In the wrist of a robot a short shaft carries a mitre gear at one end and a belt pulley at the other. Measure along it from the gear cones' apex. The gear has an 8 mm bore, its back at 21 mm, and a 3 mm cross hole at 17 mm. Two ball bearings, 10 x 19 x 5, sit at 21 to 26 and 37 to 42 mm. Between them a 12 mm lip seal, at 30.5 to 33.5, keeps the gear's oil from the belt; it is pushed on from the pulley's end. The pulley has a 10 mm bore and a 3 mm keyway, starts at 42 mm, and is clamped from outside on a face at 52 mm. The clamping must not load the bearings' balls. Keep 5 mm clear of the apex. 3 N m peak, reversing, up to 5,200 rpm. Two per robot, 600 a year.

The seal and the clamping force are both solved by one collar. Between the bearings the shaft is 12 mm thick. The lip runs on it, and the outer bearing's inner ring rests against it, so the pulley's clamping force ends there and not in the balls. The collar is hardened and ground against wear. Toward the pulley it falls off by 0.3 mm over 1.2 mm, so the lip climbs on without damage.

The gear's end is 8 mm with a reamed 3 mm pin hole. At 3 N m the full section sees 30 MPa; allowing three times that at the hole gives 90, which 42CrMo4 carries. The pin itself sees 53 MPa in shear.

The pulley's end has a keyseat 1.8 mm deep, open at the end, and an M4 thread. The shaft stops at 51.5 mm, 0.5 short of the pulley's face, so the washer clamps the pulley. It is turned from bar, and bearing seats and collar are ground.

CAD program (CadQuery, mm):

```python
"""Cross shaft."""

import math
import cadquery as cq

PITCH = {3: 0.5, 4: 0.7, 5: 0.8, 6: 1, 8: 1.25, 10: 1.5, 12: 1.75, 16: 2, 20: 2.5, 40: 1.5}
DRILL_POINT = 140

SMALL_MITRE_BACK = 21
MITRE_PIN_D = 3
MITRE_PIN_AT = 17
B6800 = (10, 19, 5)
SMALL_SEAL = (12, 16, 3)
LAND_R = SMALL_SEAL[0] / 2
LIP_RAMP = (0.3, 1.2)
CARTRIDGE_END = 42
CROSS_LAND = (SMALL_MITRE_BACK + B6800[2], CARTRIDGE_END - B6800[2])  # the shaft's shoulder between the inner rings takes the pulley screw's pull; the cartridge, a sleeve that holds both bearings, has a land between their outer rings that is 0.1 shorter
CROSS_END = 51.5
KEY_W = 3
KEY_L = 8
KEY_DEPTH = 1.8
CROSS_SHAFT = [
    (0, 10), (3.99 - 0.5, 10), (3.99, 10 + 0.5), (3.99, SMALL_MITRE_BACK + 0.1),
    (5 - 0.3, SMALL_MITRE_BACK + 0.1), (5, SMALL_MITRE_BACK + 0.1 + 0.3), (5, CROSS_LAND[0]), (LAND_R, CROSS_LAND[0]),
    (LAND_R, CROSS_LAND[1] - LIP_RAMP[1]), (LAND_R - LIP_RAMP[0], CROSS_LAND[1]), (5, CROSS_LAND[1]),
    (5, CROSS_END - 0.4), (5 - 0.4, CROSS_END), (0, CROSS_END),
]
SCREW_D = 4
SCREW_DEPTH = 10

shaft = cq.Workplane("XZ").polyline(CROSS_SHAFT).close().revolve(360, (0, 0, 0), (0, 1, 0))

# The key's seat runs out at the shaft's end
seat_l = KEY_L + 1.5 * KEY_W
key_seat = (
    cq.Workplane("XZ", origin=(0, LAND_R, CROSS_END - KEY_L + seat_l / 2))
    .slot2D(seat_l, KEY_W, 90)
    .extrude(LAND_R - 5 + KEY_DEPTH)
)

# Pulley screw: the tapped hole, with its pilot drill's full depth and point
pilot_r = (SCREW_D - PITCH[SCREW_D]) / 2
pilot_depth = SCREW_DEPTH + 3 * PITCH[SCREW_D]
point = pilot_r / math.tan(math.radians(DRILL_POINT / 2))
pulley_screw = (
    cq.Workplane("XZ", origin=(0, 0, CROSS_END))
    .polyline([
        (0, 0), (SCREW_D / 2, 0), (SCREW_D / 2, -SCREW_DEPTH),
        (pilot_r, -SCREW_DEPTH), (pilot_r, -pilot_depth), (0, -pilot_depth - point),
    ])
    .close()
    .revolve(360, (0, 0, 0), (0, 1, 0))
)

# Cross pin: reamed through
cross_pin = cq.Workplane("YZ", origin=(0, 0, MITRE_PIN_AT)).circle(MITRE_PIN_D / 2).extrude(4, both=True)

result = shaft.cut(key_seat).cut(pulley_screw).cut(cross_pin)
```
